- Screen round one RJ45 socket. It joins the plug's screen to the board's earth.
- Datum: port centre, board top, panel face; x, y back, z up, mm.
- Plastic housing: 16.1 wide, 14.2 high, from y = 0.2 to 22.4. Sockets stand 17 apart.
- Its front opening: 11.9 wide from z = 2.9 to 9.7; above that 6.3 wide to 11.3 and 4.06 wide to 13. These must stay free.
- In the opening's side walls are recesses, 13 across, 3.4 high at z = 6.3, to y = 6.5.
- Plug: 11.6 wide, its screen on both sides.
- Board: 1.6 thick, earth holes 1.3 across at (-8.2, 11.5) and (8.2, 14.5).
- It goes on from the front after the housing is complete.
- Made 1.2 million times a year.

Only 0.9 mm lies between neighbouring housings, and two screens must share it. Foil of 0.2 mm makes the socket 16.6 mm wide and leaves 0.4 mm. Brass C260 springs and solders well; it is stamped in a progressive die and nickel plated.

One blank forms the top, the sides and the front folds. The rear flap, 15 mm wide, stays open while the shield slides on, and is then folded down behind the housing.

At the front the foil steps round the latch slot with 0.2 mm to spare.

A tab on each side, 3 mm high and 5.8 mm long, turns into the mouth and leans inward by 3.8°. Its tip stands 5.57 mm from the centre, so an 11.6 mm plug bends it by about 0.2 mm and keeps contact. The recess gives it room to move.

One leg on each side, 1 mm wide, reaches 1 mm through the board for soldering.

The model, in CadQuery:

```python
"""Shield. With open_length, the rear flap still stands straight out."""

from math import cos, radians, sin, tan
import cadquery as cq

TAIL_Z = -2.6
JACK_H = 14.2
JACK_REAR = 22.4
JACK_R = 0.4
MOUTH_W, MOUTH_H, FLOOR = 11.9, 6.8, 2.9
LATCH_W = 6.3
LATCH_Z = 11.3
LEVER_W = 4.06
FOIL_T, FOIL_R, SHIELD_W, SKIRT_Z = 0.2, 0.2, 16.6, 1.6
FLAP_X, FLAP_GAP, FLAP_Z, FOLD_GAP = 6.4, 0.2, 13.2, 0.8
TAB_H, TAB_L, TAB_LEAN = 3.0, 5.8, 3.8  # the tips stand 0.25 into the plug's way
BACK_W, LEG_W, LEGS = 15.0, 1.0, [(-1, 11.5), (1, 14.5)]  # rear flap and solder legs
SHIELD_LEGS = [(side * (SHIELD_W - FOIL_T) / 2, y) for side, y in LEGS]
SHIELD_H = JACK_H + FOIL_T
MOUTH_Z = FLOOR + MOUTH_H / 2
TAB_X = (MOUTH_W + FOIL_T) / 2
FLAP = [(FLAP_X, FLOOR + MOUTH_H + FLAP_GAP), (LATCH_W / 2 + FLAP_GAP, FLOOR + MOUTH_H + FLAP_GAP),
        (LATCH_W / 2 + FLAP_GAP, LATCH_Z + FLAP_GAP), (LEVER_W / 2 + FLAP_GAP, LATCH_Z + FLAP_GAP),
        (LEVER_W / 2 + FLAP_GAP, FLAP_Z)]


def folded(workplane, middle, thickness, radius):
    """Section of folded sheet, from its middle line and inside radius."""
    start, corner, end = [cq.Vector(*p) for p in middle]
    u, v = (start - corner).normalized(), (end - corner).normalized()
    half_angle = u.getAngle(v) / 2
    bend_r = radius + thickness / 2
    inward = (u + v).normalized()
    centre = corner + inward * (bend_r / sin(half_angle))
    bend_start = corner + u * (bend_r / tan(half_angle))
    bend_end = corner + v * (bend_r / tan(half_angle))
    n1 = (centre - bend_start).normalized() * (thickness / 2)
    n2 = (centre - bend_end).normalized() * (thickness / 2)

    def xy(point):
        return point.x, point.y

    return (
        workplane.moveTo(*xy(start - n1))
        .lineTo(*xy(bend_start - n1))
        .threePointArc(xy(centre - inward * (radius + thickness)), xy(bend_end - n2))
        .lineTo(*xy(end - n2))
        .lineTo(*xy(end + n2))
        .lineTo(*xy(bend_end + n2))
        .threePointArc(xy(centre - inward * radius), xy(bend_start + n1))
        .lineTo(*xy(start + n1))
        .close()
    )


open_length = 0

mid = FOIL_T / 2
side_x, top_z, rear = SHIELD_W / 2 - mid, SHIELD_H - mid, JACK_REAR - JACK_R
tab_tip = (TAB_X - TAB_L * sin(radians(TAB_LEAN)), mid + TAB_L * cos(radians(TAB_LEAN)))

half = folded(
    cq.Workplane("XZ", origin=(0, rear, 0)),
    [(0, top_z), (side_x, top_z), (side_x, SKIRT_Z)], FOIL_T, FOIL_R,
).extrude(rear - FOLD_GAP)

# front fold
front = folded(
    cq.Workplane("XY", origin=(0, 0, SKIRT_Z)),
    [(side_x, FOLD_GAP), (side_x, mid), (FLAP_X, mid)], FOIL_T, FOIL_R,
).extrude(FLAP_Z - SKIRT_Z)

# stepped corner round the latch slot
corner_plate = (
    cq.Workplane("XZ", origin=(0, FOIL_T, 0))
    .polyline(FLAP + [(FLAP_X, FLAP_Z)])
    .close()
    .extrude(FOIL_T)
)

# tab that presses on the plug's screen
tab = folded(
    cq.Workplane("XY", origin=(0, 0, MOUTH_Z)),
    [(FLAP_X, mid), (TAB_X, mid), tab_tip], FOIL_T, FOIL_R,
).extrude(TAB_H / 2, both=True)

half = half.union(front).union(corner_plate).union(tab)
part = half.union(half.mirror("YZ"))

legs = (
    cq.Workplane("XY", origin=(0, 0, (SKIRT_Z + TAIL_Z) / 2))
    .pushPoints(SHIELD_LEGS)
    .box(FOIL_T, LEG_W, SKIRT_Z - TAIL_Z)
)

# rear flap: it closes the screen; without locking buttons
if open_length:
    flap = cq.Workplane("YZ").center(rear + open_length / 2, top_z).rect(open_length, FOIL_T)
else:
    flap = folded(
        cq.Workplane("YZ"),
        [(rear, top_z), (JACK_REAR + mid, top_z), (JACK_REAR + mid, SKIRT_Z)], FOIL_T, FOIL_R,
    )

result = part.union(legs).union(flap.extrude(BACK_W / 2, both=True))
```
